A belt-driven table runs on a rail bed 631.5 mm long. This piece closes each end of the bed, stops the table and anchors the belt's tensioner. x is 0 at the bed's end and negative inward, y is from the middle, z up from the rail seats.

- It stands on the bed at z 0, between upstands at y ±50.5 and under a cover whose edges are at z 18.8. Moving parts begin at x -18.5.
- The deck below has M4 threads at x -7.5, y ±32.
- Two buffer rods with 5 mm M4 studs stand on its inner face at y ±43, z 13. A 12.9 kg table at 0.8 m/s is stopped in 4 mm: about 2 kN in all.
- An M4 x 20 screw at y 0, z 10 draws the belt's holder outward with up to 350 N. The holder starts at x -19.
- An end plate is held by M4 screws at y ±41, z 3.5, and lies flat.
- 1,200 a year.

The blow of the stop decides this piece. Two kilonewtons at z 13 try to tip it over its outer lower edge, against two screws 7.5 mm from that edge: 2,000 x 13 / 7.5 / 2 is about 1.7 kN each, which an M4 screw carries.

A plain bar of 15 x 98 x 18 mm does it. It leaves 1.5 mm to each upstand and 0.8 mm to the cover, and stays 3.5 mm off the moving parts. Sawn from aluminium flat bar, it needs only holes, drilled from above and from its inner and outer faces.

The deck screws sit in counterbores 8 mm deep, so their heads stay below the top. The tension screw's head is sunk 6 mm into the outer face. That lets the end plate lie flat, and brings the 20 mm screw 7 mm into the holder. The threads for plate and buffer rods are blind, from opposite faces. Both ends of the bed take the same block; at the motor's end the tension hole stays empty.

CAD program (build123d, mm):

```python
"""End block."""

import math
from typing import NamedTuple
from build123d import *

UP = (0, 0, 1)
RIGHT = (1, 0, 0)
LEFT = (-1, 0, 0)
SIDES = (-1, 1)
CUT = Mode.SUBTRACT
CAP = "ISO4762"
PAN = "ISO7045"
SUNK = "ISO10642"
PITCH = {3: 0.5, 4: 0.7, 5: 0.8, 6: 1.0, 8: 1.25}
CLEARANCE = {3: 3.4, 4: 4.5, 5: 5.5, 6: 6.6, 8: 9}
COUNTERBORE = {3: 6.5, 4: 8.5, 5: 10, 6: 11}
SUNK_HEAD = 2.24


class Screws(NamedTuple):
    """A pattern of like screws. A seat is the middle of the face under the head, with z toward the head."""

    kind: str
    d: float
    length: float
    seats: list

    def at(self, *frames):
        return self._replace(seats=[frame * seat for frame in frames for seat in self.seats])

    def inside(self, frame):
        return self.at(frame.inverse())


def facing(at, way):
    return Location(Plane(origin=at, z_dir=way))


def screws(kind, d, length, way, points):
    return Screws(kind, d, length, [facing(point, way) for point in points])


def axes(origin, x, z):
    return Location(Plane(origin=origin, x_dir=x, z_dir=z))


TRIM_SHEET = 1.5


class Guide(NamedTuple):
    rail: tuple  # width, height, hole pitch
    block: tuple  # length, width, height over the seat, gap under it
    holes: tuple  # of a block: along, across, depth


MGN12 = Guide((12, 8, 25), (35, 27, 13, 3), (15, 20, 3.5))
BELT_PITCH = 3


class Wheel(NamedTuple):
    teeth: int
    flange: float
    way: float  # the hole that it passes through

    @property
    def radius(self):
        return self.teeth * BELT_PITCH / math.tau

    @property
    def offset(self):
        """Of its axis from the idler's, so that the clamped run of the belt is parallel to the rails."""
        return LARGE_WHEEL.radius - self.radius


LARGE_WHEEL = Wheel(24, 26, 30)


class BeltAxis(NamedTuple):
    guide: Guide
    wheel: Wheel
    travel: float
    saddle: float  # length of the carriage
    overrun: float  # of the rails, past each end of the travel
    gauge: float  # from the middle to each rail
    floor: float  # of the belt channel
    web: float  # from that floor to the motor's face
    motor: float
    idler: float
    carriage: float  # where it stands
    clamp: float  # from the carriage's middle
    home: int  # the end that has the switch
    fixed_at: range  # the rail holes that take a screw
    rail_screw: float

    @property
    def rail(self):
        return self.travel + self.saddle + 2 * self.overrun

    @property
    def top(self):
        return self.guide.block[2]


TABLE_Y = 325
Y_MIDDLE = 370
Y_AXIS = BeltAxis(MGN12, LARGE_WHEEL, 400, 75, 7.5, 32, -2, 14, -285, 267, Y_MIDDLE - TABLE_Y, 0, 1, range(-225, 226, 50), 14)
TENSION_HEIGHT = 12


class Stops(NamedTuple):
    """Two buffers at each end of an axis, which the saddle meets end on, 1.5 to 4 past its travel. They stop it from full speed within 4."""

    faces: tuple  # that they stand on, at the motor's end and the idler's
    rods: tuple  # between face and buffer
    across: float
    height: float


def stop_studs(stops, end):
    return screws(CAP, 4, 5, (-end, 0, 0), [(stops.faces[end > 0], s * stops.across, stops.height) for s in SIDES])


def tension_screw(axis, seat):
    return screws(CAP, 4, 20, RIGHT, [(seat, 0, axis.floor + TENSION_HEIGHT)])


BED_ENDS = (-316.5, 315)
END_BLOCK = (15, 49, 18)
Y_STOPS = Stops((BED_ENDS[0] + END_BLOCK[0], BED_ENDS[1] - END_BLOCK[0]), (45, 45), 43, 13)
BED_END_FRAMES = [Pos(BED_ENDS[1], 0), axes((BED_ENDS[0], 0, 0), LEFT, UP)]
END_BLOCK_SCREWS = screws(CAP, 4, 20, UP, [(-END_BLOCK[0] / 2, s * 32, 10) for s in SIDES])
END_PLATE_SCREWS = screws(PAN, 4, 8, RIGHT, [(TRIM_SHEET, s * 41, 3.5) for s in SIDES])
Y_TENSION = tension_screw(Y_AXIS, BED_ENDS[1] - 6)
ON_BASE = (Align.CENTER, Align.CENTER, Align.MIN)


def slab(x0, x1, y0, y1, z0, z1, mode=Mode.ADD):
    with Locations(((x0 + x1) / 2, (y0 + y1) / 2, (z0 + z1) / 2)):
        Box(abs(x1 - x0), abs(y1 - y0), abs(z1 - z0), mode=mode)


def rounds(places, d, start, end, mode=Mode.ADD):
    """Cylinders along the z of each place; a place is a Location or (x, y)."""
    with Locations(*[(p if isinstance(p, Location) else Pos(*p)) * Pos(0, 0, min(start, end)) for p in places]):
        Cylinder(d / 2, abs(end - start), align=ON_BASE, mode=mode)


def clearance(pattern, sunk=0.0):
    """Clearance holes, with countersinks if the heads ask for them, or with counterbores that reach sunk above the seats."""
    rounds(pattern.seats, CLEARANCE[pattern.d], -pattern.length, 0, CUT)
    if pattern.kind == SUNK:
        rim, bore = SUNK_HEAD * pattern.d / 2, CLEARANCE[pattern.d] / 2
        with Locations(*[seat * Pos(0, 0, bore - rim) for seat in pattern.seats]):
            Cone(bore, rim, rim - bore, align=ON_BASE, mode=CUT)
    if sunk:
        rounds(pattern.seats, COUNTERBORE[pattern.d], 0, sunk, CUT)


def tapped(pattern, through=0.0):
    """Threads for the screws: blind, with their run-out and tap drill, or going on by through."""
    pitch = PITCH[pattern.d]
    depth = pattern.length + (through or math.ceil(3 * pitch) / 2)
    rounds(pattern.seats, pattern.d, -depth, 0, CUT)
    if not through:
        rounds(pattern.seats, round(pattern.d - pitch + 0.01, 1), -depth - math.ceil(3.2 * pitch) / 2, 0, CUT)


with BuildPart() as part:
    slab(-END_BLOCK[0], 0, -END_BLOCK[1], END_BLOCK[1], 0, END_BLOCK[2])
    clearance(END_BLOCK_SCREWS, sunk=8)
    clearance(Y_TENSION.inside(BED_END_FRAMES[0]), sunk=7)
    tapped(END_PLATE_SCREWS)
    tapped(stop_studs(Y_STOPS, 1).inside(BED_END_FRAMES[0]))

result = part.part
```
